- Job: closes a long opening in a pool robot's left flank and lets a sideways water jet out, 1.2 l/s, while keeping fingers out.
- Datum: the body's middle plane x = 0; y rearward, z up.
- Opening, as (y, z): (−141, 183), (−21, 197), (−15, 215), then along z = 216 + 0.105y to the stern, where it ends at the shell's edge, x = 68.2 below and 69.6 above; above, from (−124, 245) to (230, 260).
- Flush with the body's skin. At z = 235 its (x, y) are (162, −152), (166, −104), (161, −25), (155, 41), (147, 107), (137, 156), (116, 185), (71, 200); at z = 165 it lies 2 to 10 mm further out.
- Upper neighbour: a shell 3 mm thick.
- Lower neighbour: a housing with slots, y = 29.6 to 50.4 and 109.6 to 130.4, from 2.8 to 6 mm inside the skin.
- Jet duct: y = −95 to −38, z = 206 to 242, ending 6.5 mm inside the skin.
- Sun and chlorine; 20,000 a year.

The grille is seen, sits in the sun and carries little load: 1.2 l/s leaves at under 1 m/s. ASA keeps its colour outdoors, and one moulding, drawn sideways, forms the curved face with its ribs.

It is 4.7 mm thick, so it stays 1.8 mm clear of the duct. The ribs are under 2 mm thick and stand 10 mm apart over the jet, which leaves gaps of about 6 mm. Towards the tail they close up to 5 mm pitch.

Only a window of 60 × 39 mm in front of the duct is open right through. Elsewhere a 2.5 mm sheet backs the ribs and stiffens the long strip. Aft of the last groove, though, about 100 mm of the tail would be solid, 4.7 mm thick, and ASA over about 4 mm tends to sink, here in a face that is seen. So the tail is cored from behind to 3 mm, starting 3 mm aft of that groove. A rim 2 mm wide is left along the upper edge as far as y = 150, for the end of the lap to stand on.

No screws are needed. A 1.3 mm lap lies behind the shell's edge and two tongues stand in the housing's slots, so the neighbours trap it. A small flat at the tail takes the gate.

The model, in FreeCAD:

```python
"""Left grille."""

import math
import FreeCAD as App
import Part
from FreeCAD import Vector

DRAFT, LEAST_DRAFT = 0.6, 0.52
WALL = 3  # chassis, shell and rear housing
SEAM = 0.4  # gap between two covers
SKIN = {
    70: [(0, -238), (60, -235), (108, -227), (145, -209), (169, -173), (175, -120), (168, -30), (161, 38), (153, 105), (143, 158), (121, 188), (74, 204), (0, 209)],
    165: [(0, -228), (60, -225), (108, -218), (146, -200), (169, -164), (173, -114), (165, -27), (158, 39), (150, 106), (140, 157), (118, 187), (72, 202), (0, 207)],
    235: [(0, -212), (60, -209), (108, -201), (142, -185), (162, -152), (166, -104), (161, -25), (155, 41), (147, 107), (137, 156), (116, 185), (71, 200), (0, 205)],
    300: [(0, -193), (60, -190), (107, -182), (134, -167), (149, -138), (155, -92), (156, -23), (151, 42), (144, 107), (134, 154), (114, 183), (70, 198), (0, 203)],
}
TRIM_Z = 291
GRILLE_TIP, GRILLE_KNEE = (-141, 183), (-21, 197)
GRILLE_TOP = [(-124, 245, 22), (230, 260)]
GRILLE_END_X, GRILLE_END_Y, GRILLE_T = 70, 199.8, 4.7
JET_WINDOW = (-96, -36, 204, 243)
LOUVRE_ANGLE, LOUVRE_T, LOUVRE_YS = 128, 1.8, (-168, 146)
TAIL_CORE = [(154.6, 225), (210, 225), (210, 265), (150, 265), (150, 254.5), (132.1, 253.7)]  # y and z; starts 3 aft of the last groove, and leaves a rim under the lap's end
BULGE_FRONT = [(-36, 140), (-13, 215)]
SHELF_Z, SHELF_SLOPE = 216, 0.105


def tan(angle):
    return math.tan(math.radians(angle))


def polar(r, angle, centre):
    return centre[0] + r * math.cos(math.radians(angle)), centre[1] + r * math.sin(math.radians(angle))


def rect(y0, y1, z0, z1):
    return [(y0, z0), (y1, z0), (y1, z1), (y0, z1)]


def outline(corners, x=0, inset=0):
    """The edges of a closed outline through corners (y, z) or (y, z, radius), at x and drawn in by inset."""
    points = [Vector(x, c[0], c[1]) for c in corners]
    hand = math.copysign(1, sum(a.cross(b).x for a, b in zip(points, points[1:] + points[:1])))
    turns = []
    for k, corner in enumerate(corners):
        come = (points[k] - points[k - 1]).normalize()
        go = (points[(k + 1) % len(points)] - points[k]).normalize()
        bend = math.atan2(come.cross(go).x, come.dot(go))
        left = Vector(1, 0, 0).cross(come + go).normalize()
        tip = points[k] + left * (hand * inset / math.cos(bend / 2))
        way = math.copysign(1, bend)
        r = max(corner[2] - way * hand * inset, 0.3) if len(corner) > 2 else 0
        reach = r * abs(math.tan(bend / 2))
        turns.append((tip - come * reach, tip + left * (way * r * (1 / math.cos(bend / 2) - 1)), tip + go * reach, r))
    edges = []
    for (start, middle, end, r), following in zip(turns, turns[1:] + turns[:1]):
        if r:
            edges.append(Part.Arc(start, middle, end).toShape())
        edges.append(Part.makeLine(end, following[0]))
    return edges


def ruled(low, high):
    """A solid between two outlines of lines and arcs, with planes and cones between them."""
    faces = [Part.Face(Part.Wire(low)), Part.Face(Part.Wire(high))]
    for a, b in zip(low, high):
        a0, a1 = a.valueAt(a.FirstParameter), a.valueAt(a.LastParameter)
        b0, b1 = b.valueAt(b.FirstParameter), b.valueAt(b.LastParameter)
        if isinstance(a.Curve, Part.Circle):
            angle = math.degrees(a.LastParameter - a.FirstParameter)
            faces.append(Part.makeLine(a0, b0).revolve(a.Curve.Center, a.Curve.Axis, angle))
        else:
            faces.append(Part.Face(Part.makePolygon([a0, a1, b1, b0, a0])))
    return Part.Solid(Part.Shell(faces))


def prism(corners, x0, x1, draft=DRAFT, inset=0):
    """The outline at x0, drawn to x1 with draft; a negative draft widens it."""
    if not draft:
        return Part.Face(Part.Wire(outline(corners, x0, inset))).extrude(Vector(x1 - x0, 0, 0))
    return ruled(outline(corners, x0, inset), outline(corners, x1, inset + abs(x1 - x0) * tan(draft)))


def across(corners, x=300):
    """An outline in y and z, drawn right across the robot."""
    return prism(corners, -x, x, 0)


def drawn_in(half, inset):
    ring = [Vector(-half[1].x, half[1].y, 0), *half, Vector(-half[-2].x, half[-2].y, 0)]
    inward = [Vector(0, 0, 1).cross((p - a) * (1 / (p - a).Length ** 2) + (b - p) * (1 / (b - p).Length ** 2)).normalize() for a, p, b in zip(ring, half, ring[2:])]
    return [p + way * inset for p, way in zip(half, inward)]


def plan(z, inset=0):
    """The stations of the skin at height z, drawn in by inset."""
    shares = [math.prod((z - other) / (level - other) for other in SKIN if other != level) for level in SKIN]
    return drawn_in([sum((Vector(p[0], p[1], 0) * share for p, share in zip(station, shares)), Vector()) for station in zip(*SKIN.values())], inset)


def loop(half, height):
    """A smooth closed section through the stations, at height."""
    def whole(points):
        return [Vector(-p.x, p.y, 0) for p in points[:0:-1]] + points[:-1]
    marks = whole(plan(TRIM_Z))
    steps = [(b - a).Length for a, b in zip(marks, marks[1:] + marks[:1])]
    points = [Vector(p.x, p.y, height) for p in whole(half)]
    curve = Part.BSplineCurve()
    curve.interpolate(Points=points, PeriodicFlag=True, Parameters=[float(sum(steps[:k])) for k in range(len(steps) + 1)])
    return Part.Wire([curve.toShape()])


def skin(inset=0):
    """The body's outer form, or what lies inset inside it."""
    return Part.makeLoft([loop(plan(z, inset), z) for z in (70, 147, 223, 300)], True, False, False, 8)


def shelf(y):
    return SHELF_Z + SHELF_SLOPE * y


def grille_outline():
    tail = GRILLE_TOP[-1][0]
    return [GRILLE_TIP, GRILLE_KNEE, (BULGE_FRONT[1][0] - 2, shelf(BULGE_FRONT[1][0]), 14), (tail, shelf(tail)), *GRILLE_TOP[::-1]]


def louvre_gaps():
    """The gaps between ribs that stand wide apart over the jet and close up toward the tail."""
    gaps, y, wide = [], LOUVRE_YS[0], LOUVRE_T / math.sin(math.radians(LOUVRE_ANGLE))
    while y < LOUVRE_YS[1]:
        step = min(10, max(5, 7.5 - y / 18))
        gaps.append(prism([polar(r, LOUVRE_ANGLE, (y + along, 230)) for r, along in ((-70, wide), (-70, step), (50, step), (50, wide))], 175, 125, inset=-0.2))
        y += step
    return gaps


def grille_tongues():
    return [prism(rect(y, y + 20, shelf(y) - 6, shelf(y) + 6), 100, 200, 0) for y in (30, 110)]


def grille_field(inset):
    return prism(grille_outline(), GRILLE_END_X, 180, LEAST_DRAFT, inset - 0.3)


def make_left_grille():
    ribbed = prism(grille_outline(), 180, 120, DRAFT, SEAM + 2)
    gaps = [solid for gap in louvre_gaps() for solid in ribbed.common(gap).Solids if solid.Volume > 1000]
    above = across([(-170, 186), (-30, 201), (-20, shelf(-20) + SEAM), (150, shelf(150) + SEAM), (150, 300), (-170, 300)])
    lap = grille_field(-4).common(above).fuse(grille_tongues()).cut(grille_field(SEAM + 1))
    grille = grille_field(SEAM).cut(gaps)
    grille = grille.fuse(skin(2.2).common(grille_field(SEAM + 0.5).cut(prism(rect(*JET_WINDOW), 180, 120))))
    grille = grille.fuse(skin(WALL + SEAM).common(lap))  # a lap behind the shell, and two tongues in the rear housing
    grille = grille.common(skin())
    grille = grille.cut(skin(GRILLE_T))
    grille = grille.cut(skin(WALL).common(prism(TAIL_CORE, GRILLE_END_X - 1, 180, LEAST_DRAFT)))  # cored from behind, against sinks
    grille = grille.cut(Part.makeBox(300, 50, 400, Vector(0, GRILLE_END_Y, 0)))  # a small flat for the gate
    return grille.removeSplitter()


result = make_left_grille()
Part.show(result)
```
